- Grips one flat pin of an appliance inlet and passes 20 A to a wire. Friction on the pins is all that holds the connector, so each contact should resist with 5 to 20 N.
- Datum: connector face, and the middle of the pin.
- Pin: 6 x 2, guided within 0.15 of true by an opening that ends 4.2 back.
- Cavity: 6.4 wide and 4.9 high there, growing to 6.7 and 5.2 at 16.5. From 16.5 it extends to 4.8 from the pin's middle on one side, rounded, with a stop facing rearward. A lock stands behind the contact at 20.0.
- Full-width metal must end 1.5 or more before a joint at 21.5, for creepage.
- Wire: 3.31 mm² strands, 2.44 across, 2.2 to the rounded side of the pin's middle. The joint must stay within a 5.2 circle there, and ahead of insulation starting at 29.4.
- Warm, dry rooms, 40 °C. 150,000 a year.

Grip that lasts in a warm joint calls for a true spring metal. I use hard phosphor bronze C511, 0.8 thick, stamped in a progressive die and tinned.

Two leaves, 5.2 wide, bow inward from a folded channel to 1.53 apart. A centred pin lifts each by 0.23, for an estimated 8.5 N. At a friction of 0.35 that holds 2 x 8.5 x 0.35 = 6 N. Lips flared at 22 degrees catch the pin. The slit that frees the leaves ends in corners of 1.4 radius, because the bending stress peaks there.

The fold is 1.6 inside, twice the thickness, which hard bronze needs; the channel is then 4.8 high and has 0.2 of play a side. Its back stops at 16.5 and its legs end at 19.9, 1.6 before the joint. A neck 1.5 long leads to a B crimp, 4.8 wide and 6 long, whose wings roll into the strands and squeeze them by about 20%. Those rolls are only 0.4 inside, so trial crimps must be checked for cracks.

The model, in FreeCAD:

```python
"""Socket contact.

The connector's face is at y = 0, and the wire leaves toward +y.
The axis of the fold and the wire is at x = z = 0; the pin's middle is at x = 2.2, z = 0.
"""

import FreeCAD as App
import Part
from FreeCAD import Vector
from math import atan2, cos, degrees, radians, sin, sqrt

PLAY = 0.1
CRIMP_LONG = 6
NECK_LONG = 1.5
CONTACT_T, CONTACT_GAP = 0.8, 1.45  # the lips' round bends open the gap to 1.53
CONTACT_BEND_R = 2 * CONTACT_T
LEAF_W, LEAF_ROOT, CHANNEL_AT, SLIT_R = 5.2, 14.8, 16.5, 1.4
LIP_AT, LIP_LONG, LIP_ANGLE = 6.6, 1.4, 22
CRIMP_W, CONTACT_NECK_LEG = 2 * (CONTACT_BEND_R + CONTACT_T), 0.8
ROLL_X, ROLL_IN, VALLEY = -0.65, 0.4, 0.4  # the rolls' centres, the tips' depth below them, and the dip between the rolls
COVER_AT = 21.5
CHANNEL_PLAY = 0.2  # a side: the legs open by 0.1 at most, and never meet the wall
CAVITY_H = 2 * (CONTACT_BEND_R + CONTACT_T + CHANNEL_PLAY)
ANVIL_R = CAVITY_H / 2  # a crimp's floor lies on the round of its seat
CRIMP_AT = COVER_AT - PLAY
CHANNEL_END = CRIMP_AT - NECK_LONG  # the legs stop short of the cover's joint, for 4.6 of creepage to earth


def outline(start, *steps):
    """The face within a closed path; a step is a line's end, or an arc's middle and end."""
    edges = []
    for step in steps:
        if isinstance(step, tuple):
            middle, end = step
            edges.append(Part.Arc(start, middle, end).toShape())
        else:
            end = step
            edges.append(Part.LineSegment(start, end).toShape())
        start = end
    return Part.Face(Part.Wire(edges))


def polar(centre, r, angle):
    """The point at a distance and an angle from a centre."""
    return centre + Vector(0, r * cos(radians(angle)), r * sin(radians(angle)))


def rolled(y):
    """A B crimp's outline, with the dished floor that the anvil gives it."""
    half, roll = CRIMP_W / 2, CRIMP_W / 4
    floor_x = -sqrt(ANVIL_R**2 - half**2)
    valley_x = ROLL_X + roll - VALLEY
    valley_z = roll - sqrt(roll**2 - (roll - VALLEY) ** 2)
    return outline(
        Vector(floor_x, y, half),
        Vector(ROLL_X, y, half),
        (Vector(ROLL_X + roll, y, roll), Vector(valley_x, y, valley_z)),
        Vector(valley_x, y, -valley_z),
        (Vector(ROLL_X + roll, y, -roll), Vector(ROLL_X, y, -half)),
        Vector(floor_x, y, -half),
        (Vector(-ANVIL_R, y, 0), Vector(floor_x, y, half)),
    )


def squeezed(y):
    """The strands in a B crimp, round the tips of its wings."""
    half, roll = CRIMP_W / 2 - CONTACT_T, CRIMP_W / 4
    floor_r = ANVIL_R - CONTACT_T
    floor_x = -sqrt(floor_r**2 - half**2)
    top_x = ROLL_X + roll - CONTACT_T
    return outline(
        Vector(floor_x, y, half),
        Vector(ROLL_X, y, half),
        (Vector(top_x, y, roll), Vector(ROLL_X, y, CONTACT_T)),
        Vector(ROLL_X - ROLL_IN, y, CONTACT_T),
        Vector(ROLL_X - ROLL_IN, y, -CONTACT_T),
        Vector(ROLL_X, y, -CONTACT_T),
        (Vector(top_x, y, -roll), Vector(ROLL_X, y, -half)),
        Vector(floor_x, y, -half),
        (Vector(-floor_r, y, 0), Vector(floor_x, y, half)),
    )


def channel(y, leg, r, t):
    """A U of strip, open to +x."""
    return outline(
        Vector(leg, y, r + t),
        Vector(0, y, r + t),
        (Vector(-r - t, y, 0), Vector(0, y, -r - t)),
        Vector(leg, y, -r - t),
        Vector(leg, y, -r),
        Vector(0, y, -r),
        (Vector(-r, y, 0), Vector(0, y, r)),
        Vector(leg, y, r),
        Vector(leg, y, r + t),
    )


def make_leaf():
    """The upper leaf, with its flared lip."""
    wall, pinch = CONTACT_BEND_R + CONTACT_T / 2, (CONTACT_GAP + CONTACT_T) / 2
    lip = Vector(0, LIP_AT - LIP_LONG * cos(radians(LIP_ANGLE)), pinch + LIP_LONG * sin(radians(LIP_ANGLE)))
    fall = degrees(atan2(wall - pinch, LEAF_ROOT - LIP_AT))

    # the square to the strip, along the leaf, along the lip and halfway round each bend
    leaf_up, lip_up = 90 + fall, 90 - LIP_ANGLE
    root_mid, lip_mid = (90 + leaf_up) / 2, (leaf_up + lip_up) / 2
    root_bend = polar(Vector(0, LEAF_ROOT, wall), -wall / cos(radians(fall / 2)), root_mid)
    lip_bend = polar(Vector(0, LIP_AT, pinch), wall / cos(radians((fall + LIP_ANGLE) / 2)), lip_mid)

    def side(t):
        """The points along the strip at a height t above its middle."""
        return [
            Vector(0, CHANNEL_AT - SLIT_R, wall + t),
            polar(root_bend, wall + t, 90),
            polar(root_bend, wall + t, root_mid),
            polar(root_bend, wall + t, leaf_up),
            polar(lip_bend, t - wall, leaf_up),
            polar(lip_bend, t - wall, lip_mid),
            polar(lip_bend, t - wall, lip_up),
            polar(lip, t, lip_up),
        ]

    top, under = side(CONTACT_T / 2), side(-CONTACT_T / 2)
    return outline(
        top[0],
        top[1],
        (top[2], top[3]),
        top[4],
        (top[5], top[6]),
        top[7],
        under[7],
        under[6],
        (under[5], under[4]),
        under[3],
        (under[2], under[1]),
        under[0],
        top[0],
    ).extrude(Vector(LEAF_W, 0, 0))


def make_contact():
    """A channel with two leaves that bow inward, flared lips, a neck and a crimp barrel that passes through the cover."""
    leaf = make_leaf()
    start = CHANNEL_AT - SLIT_R
    back = channel(start, LEAF_W, CONTACT_BEND_R, CONTACT_T).extrude(Vector(0, CHANNEL_END - start, 0))

    # the slit between the leaves ends in round corners
    slit = Part.makeBox(LEAF_W, CHANNEL_AT, 2 * CAVITY_H, Vector(-LEAF_W, 0, -CAVITY_H))
    slit = slit.makeFillet(SLIT_R, [e for e in slit.Edges if e.BoundBox.ZLength > CAVITY_H])

    # the anvil sets the floor proud of the channel's back
    neck = channel(CHANNEL_END, CONTACT_NECK_LEG, CONTACT_BEND_R, CONTACT_T).extrude(Vector(-PLAY, NECK_LONG, 0))

    # the seam is left out
    along = Vector(0, CRIMP_LONG, 0)
    barrel = rolled(CRIMP_AT).extrude(along).cut(squeezed(CRIMP_AT).extrude(along))

    leaves = leaf.fuse(leaf.mirror(Vector(0, 0, 0), Vector(0, 0, 1)))
    body = leaves.fuse(back).removeSplitter().cut(slit)
    return body.fuse(neck).fuse(barrel).removeSplitter()


result = make_contact()
Part.show(result)
```
